- Holds a fine mesh disc over the inlet of an oil pump's strainer. Users take it off by hand to rinse the mesh.
- Strainer housing (PP), datum at its open end: 9.6 mm outside, with a 0.3 mm lead-in, and 7.2 mm inside. A groove 0.25 deep runs round it from 1.3 to 2.3 mm above the end. Above 5 mm the housing narrows to a neck.
- Mesh: stainless steel disc, 9.0 mm across, 0.2 thick, lying flat against the housing's end.
- The flow is upward through the mesh, by gentle suction only.
- The strainer hangs just above a bottle's floor and goes in through a 44.6 mm neck.
- Cooking oil; washing at 70 °C.
- 200,000 a year.

It has to come off by hand and still not drop into the oil, so I choose a snap ring in PP. An inner bead 9.1 mm across sits in the housing's groove. To pass the housing it stretches by 0.25 mm on the radius, about 5.5% if the housing doesn't give. That is acceptable for an occasional cleaning, though repeated use and the force to pull it off should be tried.

The ring is 3.4 mm high and 11.4 across, which leaves a wall of nearly 1 mm, thin enough to stretch. The bore above the bead opens slightly, as a lead-in.

At the bottom a 0.9 mm floor turns inward by 1.1 mm and clamps the mesh's edge against the housing. It leaves a 7.3 mm opening for the oil.

The mould parts at the top. The ring stays on the pin that forms its bore and is stripped off over the bead, so no slide is needed.

The part in FreeCAD (millimetres):

```python
"""Filter ring. Its bead sits in the housing's groove; it pulls off to clean the mesh.

z = 0 is the ring's underside, 1.1 below the housing's open end; z points up, toward the housing.
"""

import FreeCAD as App
import Part
from FreeCAD import Vector

TIGHT = 0.09  # interference between the ring's bore and the housing, on the diameter
FILTER_D = 9.6
FILTER_RING_D = 11.4
FILTER_RING_H = 3.4
MESH_SEAT = 0.9
FILTER_BEAD = 0.25


def turned(*outline):
    """An outline of (radius, z), revolved about z."""
    points = [Vector(radius, 0, z) for radius, z in outline]
    face = Part.Face(Part.makePolygon(points + points[:1]))
    return face.revolve(Vector(0, 0, 0), Vector(0, 0, 1), 360)


r, bore, bead = FILTER_RING_D / 2, (FILTER_D - TIGHT) / 2, FILTER_D / 2 - FILTER_BEAD
ring = turned(
    (bore - 1.1, 0),
    (r - 0.4, 0),
    (r - 0.05, 0.4),
    (r, FILTER_RING_H),
    (bore + 0.1, FILTER_RING_H),
    (bead, FILTER_RING_H - 0.4),
    (bead, FILTER_RING_H - 0.95),
    (bore, FILTER_RING_H - 1.1),
    (bore, MESH_SEAT),
    (bore - 1.1, MESH_SEAT),
)

result = ring
Part.show(result)
```
